- The front axle of a glass lifter slides 50 mm to either side in the chassis. This part holds one of its two plain bearings.
- Datum: axle axis, and the outer face of the chassis side plate, outward positive.
- Side plate: 12.7 mm thick, hole Ø85.4, open downward through a 66 mm slot that lets the axle in.
- To be held: a bronze bush 65 × 75 × 30 mm and two wipers 65 × 75 × 5 mm, one at each end, with room for grease between them.
- Slideway through it: Ø64.7.
- Room at full shift: 43 mm inward to the gear case, 22 mm outward to the wheel hub.
- Load: up to about 15 kN, the chassis bearing down on the axle.
- Mud and water reach it. 120 a year.

It is a round part with one critical bore, so it is turned from thick S355 tube. A single 75 mm bore runs right through and seats bush and wipers alike, which keeps them in line. Its 47 mm length is the sum of two wipers, the 30 mm bush and a 7 mm grease chamber. An M6 hole for a nipple opens into the middle of that chamber.

The 85 mm spigot goes through the side plate, whose upper arc rests on it with 15,000 / (85 × 12.7) = 14 MPa. The slot is below, out of the load path. The spigot's wall is 5 mm.

Outside, a 130 × 12 mm flange takes four M10 screws on a 108 mm circle. They sit 30° above and below the horizontal, which leaves nearly 9 mm of plate between each thread and the slot. Zinc covers the outside; the bore stays bare.

CAD program (CadQuery, mm):

```python
"""Slide housing."""

import math
import cadquery as cq

CLEAR = {3: 3.4, 6: 6.6, 8: 9, 10: 11, 12: 13.5}
WIPER = 5
SLIDE_BORE, SLIDE_SPIGOT, SLIDE_DEPTH, SLIDE_FLANGE, SLIDE_CIRCLE = 75, 85, 35, 12, 108


def polar(radius, angle, about=(0, 0)):
    return about[0] + radius * math.cos(math.radians(angle)), about[1] + radius * math.sin(math.radians(angle))


def lathe_profile(*corners):
    """Half a section from (diameter, z) corners, to revolve about z."""
    return cq.Workplane("XZ").polyline([(d / 2, z) for d, z in corners]).close()


SLIDE_SCREWS = [polar(SLIDE_CIRCLE / 2, a) for a in (-30, 30, 150, 210)]
SLIDE_NIPPLE = (0, WIPER + 3.5 - SLIDE_DEPTH)

housing = (
    lathe_profile((SLIDE_BORE, 1 - SLIDE_DEPTH), (SLIDE_BORE + 1, -SLIDE_DEPTH), (SLIDE_SPIGOT - 2, -SLIDE_DEPTH), (SLIDE_SPIGOT, 1 - SLIDE_DEPTH), (SLIDE_SPIGOT, 0), (130, 0), (130, SLIDE_FLANGE - 1), (128, SLIDE_FLANGE),
                  (SLIDE_BORE + 1, SLIDE_FLANGE), (SLIDE_BORE, SLIDE_FLANGE - 1))
    .revolve(360, (0, 0, 0), (0, 1, 0))
    .faces(">Z").workplane(origin=(0, 0, 0))
    .pushPoints(SLIDE_SCREWS)
    .hole(CLEAR[10])
)
nipple_bore = cq.Workplane("XZ").center(*SLIDE_NIPPLE).circle(6 / 2).extrude(-SLIDE_SPIGOT)

result = housing.cut(nipple_bore)
```
